Fan air at 7 m³/h, sometimes wet, leaves a heat sink inside a hull and must reach the tail vent without touching the electronics. Measure aft (y) and down from the flat deck's underside, on the centreline at the heat sink's end face. That face is 32 mm wide and 28.2 mm high, with flanges that widen it to 48 mm in the top 3 mm, and its air passages span 29.4 mm, from 1.3 to 25.2 mm down. The tail wall meets the deck at y = 113.3, leaning 1.5° so that its foot is further aft; its 25 mm vent is centred 19.7 mm down. A circuit board lies 31.2 mm down as far as y = 88. Two posts, 8.1 mm across, hang from the deck at x = ±20.65, y = 100.6. It is built in from below and stays in place, at -20 to 50 °C; 4,000 a year.

The deck can serve as the duct's roof, so I need only a trough, open at the top and both ends and sealed to its neighbours with silicone. It carries no load: 1.3 mm of PC-ABS, injection moulded, is enough.

The sides lean 3° so that the mould can shut on them. To keep the leaning walls almost clear of the outer air passages, the trough is 34.2 mm wide at the deck. That width would strike the two posts, so behind y = 69 it narrows to 32 mm and passes them with 0.6 mm to spare.

The floor runs 28.2 mm down, 3 mm above the board. Once past the board it falls, until its inner face is level with the vent's lower edge. Water that gets in runs out at the tail and doesn't stand in the duct. The rear end is cut to the tail wall's lean, so the silicone joint there is even. The end stops 1.05 mm short of the wall. With only 0.05 mm of play the trough could jam short of the deck, because moulding can add about 0.3 mm to its length, and at 50 °C it grows 0.17 mm more than the aluminium hull (112 mm x 30 K x 0.00005). Silicone fills the gap, of which 0.58 mm is left at worst.

The part in FreeCAD (millimetres):

```python
"""Air duct. A trough from the heat sink to the tail vent, closed by the deck and sealed all round with silicone.
The brief's datum lies at x = 0, y = 6, z = 279.2; y points aft and z points up."""

import math
import FreeCAD as App
import Part
from FreeCAD import Vector

DRAFT = 1.5
SHUT_LEAN = 3
RIB_R = 0.8


def tan(degrees):
    return math.tan(math.radians(degrees))


ARM_Z = 259.5
FRAME_TOP = 281
FRAME_WALL = 2.2
DECK_T = 1.8
TAIL_Y = 122
DECK_LOW = FRAME_TOP - DECK_T
DUCT_W = 32
DUCT_LOW = 251
DUCT_Y = (-111, 6)
DUCT_WALL = 1.3
TROUGH_W, TROUGH_NECK, SUMP = 34.2, 75, [(100, DUCT_LOW), (112, 245.6)]  # behind its neck the air duct narrows, and its floor falls to the tail vent's lower edge


def tail_wall(z):
    return TAIL_Y - FRAME_WALL - (z - ARM_Z) * tan(DRAFT) - 1.05  # a gap for silicone, which takes up moulding tolerance and growth in heat


def trough(wall=0):
    """The air duct's body, or the room so far inside it, running on past both ends."""
    def section(y, floor, width=DUCT_W):
        y += wall / 4
        low, top = ((width / 2 - wall - (DECK_LOW - z) * tan(SHUT_LEAN), z) for z in (floor + wall, DECK_LOW + 1))
        radius = RIB_R + DUCT_WALL - wall
        # the rounded corner runs from the floor to the leaning side
        cx = low[0] - radius * tan((90 - SHUT_LEAN) / 2)
        cz = low[1] + radius
        angles = [math.radians(a) for a in (-90, -(90 + SHUT_LEAN) / 2, -SHUT_LEAN)]
        right = [Vector(cx + radius * math.cos(a), y, cz + radius * math.sin(a)) for a in angles]
        right.append(Vector(top[0], y, top[1]))
        left = [Vector(-p.x, p.y, p.z) for p in right]
        return Part.Wire([
            Part.Arc(right[0], right[1], right[2]).toShape(),
            Part.makeLine(right[2], right[3]),
            Part.makeLine(right[3], left[3]),
            Part.makeLine(left[3], left[2]),
            Part.Arc(left[2], left[1], left[0]).toShape(),
            Part.makeLine(left[0], right[0]),
        ])

    wide = [section(y, DUCT_LOW, TROUGH_W) for y in (DUCT_Y[1] - 30, TROUGH_NECK)]
    return Part.makeLoft([*wide, *(section(*at) for at in SUMP), section(TAIL_Y + 30, SUMP[-1][1])], True, True)


low = SUMP[-1][1] - 1
outline = [(DUCT_Y[1], DECK_LOW), (DUCT_Y[1] + 0.36, low), (tail_wall(low), low), (tail_wall(DECK_LOW), DECK_LOW)]
side = Part.Face(Part.makePolygon([Vector(-DUCT_W, y, z) for y, z in outline + outline[:1]]))

duct = trough().cut(trough(DUCT_WALL))
duct = duct.common(side.extrude(Vector(2 * DUCT_W, 0, 0)))

result = duct
Part.show(result)
```
